The leg of a heavy rolling table is a steel tube, 76.2 mm outside and 67 inside, held up against a flat plate by one M20 screw from within. We need the piece inside the tube's top that the screw pulls on. Datum is the tube's rim.

The screw has a 37 mm washer and 85 kN of preload, all of which must reach the plate through the rim. Two 5 mm spring pins, 20 mm long, stand 19 mm either side of the axis and rise 8 mm above your outer face. At the lowest height setting a 66 mm inner tube comes to rest against the inner face, 24 mm below the rim. It must never come loose. 6,000 a year.

If this piece touched the plate above, it would take part of the preload at a small radius. So its outer face lies 2 mm below the rim, and the inner tube's stop then makes it 22 mm thick.

It is a disc of 66.7 mm, turned from S355 bar because it has to weld well. A bevel 9 mm wide and 5 mm deep round the outer face forms the weld groove with the tube. The filled groove carries 85,000 / (π x 67 x 5) = 81 N/mm² in shear. A 1 mm chamfer on the other end leads it into the tube.

The screw passes through a 22 mm hole. The pin holes are 5 mm and blind, 12 deep, so a driven pin bottoms with 8 mm standing out.

CAD program (CadQuery, mm):

```python
"""Top plug, drawn upside down: z runs from its outer face, 2 mm below the tube's rim, down into the tube."""

import cadquery as cq

INCH = 25.4
UPPER_D = 3 * INCH
UPPER_WALL = 4.6
PLUG_PLAY, PLUG_LEAD = 0.3, 1
TOP_PLUG_D = UPPER_D - 2 * UPPER_WALL - PLUG_PLAY
TOP_PLUG_L = 22
GROOVE_DEPTH, GROOVE_W = 5, 9  # weld groove between a plug and its tube
LEG_SCREW_HOLE = 22
DOWEL_D = 5
DOWEL_RADIUS, DOWEL_DEPTH = 19, 12


def plug_blank(d, length):
    """Its outer face, bevelled for the weld, lies on z = 0."""
    return (
        cq.Workplane("XZ")
        .polyline([
            (0, 0),
            (d / 2 - GROOVE_W, 0),
            (d / 2, GROOVE_DEPTH),
            (d / 2, length - PLUG_LEAD),
            (d / 2 - PLUG_LEAD, length),
            (0, length),
        ])
        .close()
        .revolve(360, (0, 0, 0), (0, 1, 0))
    )


plug = (
    plug_blank(TOP_PLUG_D, TOP_PLUG_L)
    .faces("<Z")
    .workplane(origin=(0, 0, 0))
    .hole(LEG_SCREW_HOLE)
    .polarArray(DOWEL_RADIUS, 0, 360, 2)
    .hole(DOWEL_D, DOWEL_DEPTH)
)

result = plug
```
